One busbar joins the same pole of two side-by-side switches to one load stud, at 100 A and 400 V. 2,000 a year. Origin on the stud's axis, at the bar's seat; x right, y up the panel, z outward.

- Stud: M8, screwed in once the bar is in place.
- Switch terminals: at x 151.5 and 221.5, y 49 to 59.5. They clamp the bar under contacts 10 wide, whose undersides lie at z 3. The entry is 12 wide and opens towards +y.
- On its way up from the stud the bar passes a current transformer with a 17.5 round window, at y 32 to 54. It is slid in from above.
- Three other poles have similar bars. Their cross runs fill y 113 to 116, 89 to 92 and 77 to 80, at z 12 to 24. Their legs pass at z 0 to 3. Keep 5.5 clear of all.
- Supports grip the cross run at x 20 and 105.
- Faults reach 7.5 kA peak, about 940 N/m between neighbouring bars.

Four bars have to cross without touching, so each keeps its legs low and its cross run high. This one is cut from 3 mm copper, and its three legs are bent up in one stroke into a run that stands on edge, 12 mm high, from z 12 to 24. It lies at y 101 to 104, with 9 mm to the bars on either side and 9 mm over the legs beneath.

The stud leg is 16 mm wide. Its diagonal is 16.3, so it slides through the 17.5 window. The terminal legs are 10 mm wide, like the contacts, with 1.5 mm chamfers to find the entries. Away from the stud hole the smallest section is 30 mm², or 3.3 A/mm².

In a fault, the 85 mm between supports sees 0.94 x 85² / 8 = 850 N mm on a 12 x 3 section, or 47 MPa.

Four different bars at 2,000 a year each suit a laser better than dies. The bar is tinned, then epoxy coated except at its ends.

CAD program (OpenSCAD, mm):

```openscad
// Link L2.

$fn = 96;
eps = 0.01;

CONTACTOR_WIDTH = 70;
PAIR_AT = [81, -105];
CONTACTOR_X = [for (side = [-1, 1]) PAIR_AT[0] + side * CONTACTOR_WIDTH / 2];
POLE_PITCH = 17;
POLES = [for (i = [0:3]) (i - 1.5) * POLE_PITCH];
CONTACT_WIDTH = 10;
CAGE_LENGTH = 10.5;
CAGE_Y = 44.3;
LINK = 3;
LINK_WIDTH = 16;
LINK_HOLE = 8.4;
LINK_LEAD = 1.5;
LINK_CORNER = 3;
SPINE = 12;
SPINE_TOP = 24;
SPINE_FIRST = 106;
SPINE_PITCH = 12;
LINK_END = 10;
SPINE_Y = [for (i = [0:3]) PAIR_AT[1] + SPINE_FIRST - SPINE_PITCH * i];
LOAD_FIRST = -154;
LOAD_PITCH = 40;
LOAD_Y = -115;
LOAD_X = [for (i = [0:3]) LOAD_FIRST + LOAD_PITCH * i];

pole = 1;

spine = SPINE_Y[pole] - LOAD_Y;
cage = PAIR_AT[1] + CAGE_Y - CAGE_LENGTH / 2 - LOAD_Y;
legs = [for (x = CONTACTOR_X) x + POLES[pole] - LOAD_X[pole]];
left = -LINK_WIDTH / 2;
right = legs[1] + CONTACT_WIDTH / 2;

function arc(centre, radius, from, to, steps = 24) =
    [for (i = [0:steps])
        let (a = from + (to - from) * i / steps)
        centre + radius * [cos(a), sin(a)]];

// Section of a strip that runs level from start to end, then bends up to top.
module folded(start, end, top, thickness, radius) {
    centre = [end - thickness - radius, thickness + radius];
    polygon(concat(
        [[start, 0]],
        arc(centre, radius + thickness, -90, 0),
        [[end, top], [end - thickness, top]],
        arc(centre, radius, 0, -90),
        [[start, thickness]]
    ));
}

// Bent strip up to the spine, trimmed to the plan outline given as its child.
module strip(start, width) {
    intersection() {
        rotate([90, 0, 90])
            linear_extrude(width + 2 * eps, center = true)
                folded(start - eps, spine, SPINE_TOP, LINK, LINK);
        translate([0, 0, -eps])
            linear_extrude(SPINE_TOP + 2 * eps)
                children();
    }
}

module stud_outline() {
    hull() {
        for (side = [-1, 1])
            translate([side * (LINK_WIDTH / 2 - LINK_CORNER), LINK_CORNER - LINK_END])
                circle(LINK_CORNER);
        translate([-LINK_WIDTH / 2, spine])
            square([LINK_WIDTH, eps]);
    }
}

module leg_outline() {
    w = CONTACT_WIDTH / 2;
    polygon([
        [-w + LINK_LEAD, cage],
        [w - LINK_LEAD, cage],
        [w, cage + LINK_LEAD],
        [w, spine + eps],
        [-w, spine + eps],
        [-w, cage + LINK_LEAD]
    ]);
}

difference() {
    union() {
        strip(-LINK_END, LINK_WIDTH) stud_outline();
        for (x = legs)
            translate([x, 0, 0])
                strip(cage, CONTACT_WIDTH) leg_outline();
        translate([left, spine - LINK, SPINE_TOP - SPINE])
            cube([right - left, LINK, SPINE]);
    }
    // for an M8 stud
    translate([0, 0, -eps])
        cylinder(d = LINK_HOLE, h = LINK + 2 * eps);
}
```
